This swinging arm carries a 7 kg detector 611 mm from its pivot and 123 mm in front of the frame plate's front face, the datum for depth (rearward is plus). The 15 mm plate has a pivot lug of 33 mm radius; a second arm's cheeks fill -9.5 to -0.5 and 25.5 to 35 mm. Two flanged bearings, 37 mm outside, have outer faces at -20 and 25. A drive screw runs along the arm at depth 7.5. Above it lies a 12 mm wide, 480 mm long rail, seated 20 mm over the screw's line; the carriage, 29 mm wide, leaves downward. Optics clamp on a front dovetail 53 mm wide, 7 mm deep, at 60 degrees. The arm turns from -2.5 to 60 degrees indoors; a guard switch stops both arms' rise when their angles add up to 90.5 degrees, for their square roots would meet at 93.3. Two a year.

The carriage leaves downward, so the section is a channel: 55 mm wide and 66 high, with a slot 30 wide and 50 deep. I rout it from 6061-T6 bar; slot corners get 8.5 mm radii.

- **Twist:** the detector hangs 130 mm before the screw's line: 7 × 9.81 × 0.13 = 9 N m. The 16 mm roof and 12.5 mm rear wall resist most of it. The front wall falls to 5.5 mm beside the dovetail's root, the price of having dovetail and slot in one width.
- **Fork:** cheeks of 9.5 and 9 mm leave 26 mm between them for the plate and the other arm's cheek, with 0.5 to 1 mm at each face. Both bearing bores are 36.98 mm for a press fit and lie on one line.
- **Rail:** a groove 2 mm deep and 12.15 wide gives it one flank to lie against, over nineteen M3 threads.
- **Dovetail:** it runs out before the front cheek, which keeps its full thickness.

The model, in CadQuery:

```python
"""Detector beam."""

import math
import cadquery as cq

AXIS_Z = 418
PLATE_T = 15
MID = PLATE_T / 2
PLATE_TOP = 378
RAMP = 30
KNEE_X = 157
PIVOT_OD = 37
PIVOT_FLANGE = 40
PIVOT_FLANGE_T = 1.5
PIVOT_LEAD = 0.4
LOWEST = -2.5
HIGHEST = 60
ARM_FRONT, ARM_REAR, ARM_LOW, ARM_TOP, ARM_ROOT, ARM_END = -20, 35, -32, 34, 36, 592
ROOT_R, FORK_END, FORK_R = 32, 39, 5
CHEEKS = ((ARM_FRONT, -10.5), (15.5, 24.5))
PIVOT_FACES = (ARM_FRONT, 25)  # outer faces of the arm's bearings
DOVE_HALF, DOVE_DEEP, DOVE_ANGLE, DOVE_CUTTER, DOVE_RUNOUT = 26.5, 7, 60, 20, 50
DOVE_ROOT = DOVE_HALF - DOVE_DEEP / math.tan(math.radians(DOVE_ANGLE))
CHANNEL_W, CHANNEL_TOP, CHANNEL_START, CHANNEL_R = 30, 18, 44, 8.5
HOUSING_SCREW_X = (560, 578)
INSERT_SCREW_Z = (-20, 13.5)
TAIL_SCREW_X = 56.6
TIE_SCREW_X = (553, 586)
RAIL_X = 302
RAIL_L = 480
RAIL_PITCH = 25
RAIL_HOLES = 19
RAIL_W = 12
FLANK_ROOM = 0.15  # rail, guide blocks and nut each lie on one flank of their seat, and have this room at the other
RAIL_SEAT, RAIL_GROOVE = CHANNEL_TOP + 2, (RAIL_L + 14, RAIL_W + FLANK_ROOM)
RAIL_GROOVE_Y = MID + FLANK_ROOM / 2
BLOCK_X = (20.5, 77.5)
BLOCK_STEEL = 21.7
SCALE_X = 346
SCALE_Z = -8
SCALE_HOLES = 236
SWITCH_Z = 13
OVERRUN = 1
CLIP_X, CLIP_Z, ARM_BOND_X = (150, 270, 400, 500), 15, 195
GUARD_PIN = 10
GUARD_PIN_SEAT = 9.5
GUARD_PINS = (48, 90)
GUARD_SCREWS = (62, 76)
GUARD_LINE = -7
ROLLER_D = 40
ROLLER_DROP = 158
PITCH = {3: 0.5}
CLEAR = {4: 4.5}
SINK = {4: 8}
PRESS = -0.02
BOTH = (-1, 1)


def sin(degrees):
    return math.sin(math.radians(degrees))


def cos(degrees):
    return math.cos(math.radians(degrees))


ROLLER_OFFSET = KNEE_X * sin(RAMP) + (PLATE_TOP - AXIS_Z) * cos(RAMP) + ROLLER_D / 2  # from the axis to the roller's path


def roller_x(angle):
    """How far out along the arm the roller stands when the arm is at that angle."""
    return (ROLLER_OFFSET + ROLLER_DROP * cos(angle + RAMP)) / sin(angle + RAMP)


SWITCH_X = (round(roller_x(HIGHEST) - OVERRUN + BLOCK_X[0] - BLOCK_STEEL / 2), round(roller_x(LOWEST) + OVERRUN + BLOCK_X[1] + BLOCK_STEEL / 2))


def rear():
    """Workplane on the rear face: x runs out along the arm, y is up."""
    return cq.Workplane(cq.Plane((0, ARM_REAR, 0), (-1, 0, 0), (0, 1, 0)))


def below(z):
    """Workplane that faces down: x runs out along the arm, y toward the rear."""
    return cq.Workplane(cq.Plane((0, 0, z), (-1, 0, 0), (0, 0, -1)))


def tapped(body, plane, spots, m, engaged):
    """A blind thread for a screw that enters by `engaged`, with room for the tap's lead."""
    return (
        body.copyWorkplane(plane)
        .pushPoints(spots)
        .hole(m, engaged + 1.6 * PITCH[m])
        .pushPoints(spots)
        .hole(round(m - PITCH[m] + 0.01, 1), engaged + 3.4 * PITCH[m])
    )


RAIL_SPOTS = [(k - (RAIL_HOLES - 1) / 2) * RAIL_PITCH for k in range(RAIL_HOLES)]
WALL = ARM_REAR - MID - CHANNEL_W / 2
TIE_FRONT = ARM_FRONT + DOVE_DEEP - MID
TIE_SPOTS = [(x, y) for x in TIE_SCREW_X for y in ((TIE_FRONT - CHANNEL_W / 2) / 2, (CHANNEL_W + WALL) / 2)]

arm = (
    cq.Workplane("XY")
    .box(ARM_END - ARM_ROOT, ARM_REAR - ARM_FRONT, ARM_TOP - ARM_LOW, centered=False)
    .translate((-ARM_END, ARM_FRONT, ARM_LOW))
)
arm = arm.union(
    cq.Workplane("XZ", origin=(0, CHEEKS[1][1], 0))
    .moveTo(0, -ROOT_R)
    .lineTo(-ARM_ROOT, ARM_LOW)
    .lineTo(-ARM_ROOT, ARM_TOP)
    .lineTo(0, ROOT_R)
    .threePointArc((ROOT_R, 0), (0, -ROOT_R))
    .close()
    .extrude(CHEEKS[1][1] - CHEEKS[0][0])
)
arm = arm.cut(
    cq.Workplane("XY", origin=(0, (CHEEKS[0][1] + CHEEKS[1][0]) / 2, ARM_LOW))
    .box(2 * FORK_END, CHEEKS[1][0] - CHEEKS[0][1], ARM_TOP - ARM_LOW, centered=(True, True, False))
    .edges("|Z")
    .fillet(FORK_R)
)
arm = arm.cut(
    cq.Workplane("XY", origin=(-(CHANNEL_START + ARM_END / 2), MID, ARM_LOW))
    .box(ARM_END, CHANNEL_W, CHANNEL_TOP - ARM_LOW, centered=(True, True, False))
    .edges("|Z")
    .fillet(CHANNEL_R)
)
# one flank of this groove lines the rail up
arm = arm.cut(
    cq.Workplane("XY", origin=(-RAIL_X, RAIL_GROOVE_Y, CHANNEL_TOP))
    .slot2D(*RAIL_GROOVE)
    .extrude(RAIL_SEAT - CHANNEL_TOP)
)

# dovetail for the carriers; it runs out where the front cheek begins
root, r = ARM_FRONT + DOVE_DEEP, DOVE_CUTTER / 2
neck = r - DOVE_HALF + DOVE_ROOT
for s in BOTH:
    middle = s * (DOVE_ROOT + r)
    arm = arm.cut(
        cq.Workplane("YZ", origin=(-DOVE_RUNOUT, 0, 0))
        .polyline([(root, middle - r), (root, middle + r), (ARM_FRONT, middle + neck), (ARM_FRONT, middle - neck)])
        .close()
        .extrude(-ARM_END)
    )
    arm = arm.cut(
        cq.Workplane(obj=cq.Solid.makeCone(neck, r, DOVE_DEEP, cq.Vector(-DOVE_RUNOUT, ARM_FRONT, middle), cq.Vector(0, 1, 0)))
    )

# pivot bore with a flange seat and a lead-in at each end
pivot_r, flange_r = (PIVOT_OD + PRESS) / 2, (PIVOT_FLANGE + 1) / 2
low, high = PIVOT_FACES[0] + PIVOT_FLANGE_T, PIVOT_FACES[1] - PIVOT_FLANGE_T
arm = arm.cut(
    cq.Workplane("XY")
    .polyline(
        [
            (0, PIVOT_FACES[0]),
            (flange_r, PIVOT_FACES[0]),
            (flange_r, low),
            (pivot_r + PIVOT_LEAD, low),
            (pivot_r, low + PIVOT_LEAD),
            (pivot_r, high - PIVOT_LEAD),
            (pivot_r + PIVOT_LEAD, high),
            (flange_r, high),
            (flange_r, PIVOT_FACES[1]),
            (0, PIVOT_FACES[1]),
        ]
    )
    .close()
    .revolve(360, (0, 0, 0), (0, 1, 0))
)

arm = tapped(arm, below(RAIL_SEAT), [(RAIL_X + x, MID) for x in RAIL_SPOTS], 3, 6.5)
arm = tapped(arm, below(ARM_LOW), [(x, MID + y) for x, y in TIE_SPOTS], 3, 7)

small = (
    [(SCALE_X + s * SCALE_HOLES, SCALE_Z) for s in BOTH]
    + [(x, CLIP_Z) for x in (*CLIP_X, ARM_BOND_X)]
    + [(x, GUARD_LINE) for x in GUARD_SCREWS]
)
arm = (
    arm.copyWorkplane(rear())
    .pushPoints([(x, z) for x in (TAIL_SCREW_X, *HOUSING_SCREW_X) for z in INSERT_SCREW_Z])
    .cboreHole(CLEAR[4], SINK[4], 4.5, WALL)
    .pushPoints(small)
    .hole(4, WALL)
    .pushPoints([(x, SWITCH_Z) for x in SWITCH_X])
    .hole(8, WALL)  # M8 x 1
    .pushPoints([(x, GUARD_LINE) for x in GUARD_PINS])
    .cskHole(GUARD_PIN + PRESS, GUARD_PIN + PRESS + 2 * 0.4, 90, GUARD_PIN_SEAT + 0.5)
)

result = arm
```
